An electronics box on a robot in a cement works must keep dust out. We need the seal under its lid, 400 a year.

The box's rim has a groove 4 mm wide and 2.8 mm deep. The middle of the groove follows a rectangle of 251 × 153 mm with corners of 40.5 mm radius, centred on the box. The lid is a flat 4 mm aluminium plate that comes down onto the rim all round. Only four M5 screws hold it, 238 × 140 mm apart and outside the groove. The box sits on the robot with its lid facing backward and down, at 45°. Air reaches 55 °C. The lid comes off for service and goes back on without glue.

With four screws at the corners, the lid's long sides get little clamping force. A hard rubber cord would bow the plate between them, so the seal has to be soft. Closed-cell foam is soft and still keeps dust out through its thickness.

It is a single closed ring, laser cut from 4 mm sheet, so it has no joint to leak and needs no die. In the 2.8 mm groove the lid presses it down by 1.2 mm, or 30%. The lid then rests on metal, so the squeeze doesn't depend on how hard the screws are drawn.

The ring is 4.4 mm wide, on the groove's middle line. The groove opens 45° downward, and a ring of 3.6 mm would have 0.2 mm of play on each side: nothing would grip it, and it could slide out whenever the lid is off. At 4.4 mm the groove's walls squeeze the foam by 0.2 mm on each side and hold it without glue, and it is soft enough to be pressed in by hand. That leaves it no room to spread: under the lid its section goes from 17.6 to 11.2 mm². Foam takes that up in its cells, which solid rubber couldn't.

The part in build123d (millimetres):

```python
"""Converter seal."""

from build123d import *

def corners(w, h, about=(0, 0)):
    return [(about[0] + i * w / 2, about[1] + j * h / 2) for i, j in ((1, 1), (-1, 1), (-1, -1), (1, -1))]


BOX_L = 260
BOX_W = 162
BOX_RIM = 9
BOX_CORNER = 36
LID_GROOVE_W = 4
LID_SEAL_T = 4


def outline(points, on=Plane.XY):
    """A sketch through corners (x, y) or (x, y, radius)."""
    with BuildSketch(on, mode=Mode.PRIVATE) as shape:
        with BuildLine():
            Polyline(*[p[:2] for p in points], close=True)
        make_face()
        for x, y, r in (p for p in points if len(p) > 2):
            fillet(shape.vertices().sort_by_distance((x, y, 0))[0], r)
    return shape.sketch


def rim_line(wider=0):
    """The middle of the box's rim, or a line so far outside it."""
    return outline([(*p, BOX_CORNER + BOX_RIM / 2 + wider) for p in corners(BOX_L - BOX_RIM + 2 * wider, BOX_W - BOX_RIM + 2 * wider)])


with BuildPart() as seal:
    # 0.2 wider than the groove on each side, so that its walls grip the foam
    extrude(rim_line(LID_GROOVE_W / 2 + 0.2) - rim_line(-0.2 - LID_GROOVE_W / 2), LID_SEAL_T, dir=(0, 0, 1))

result = seal.part
```
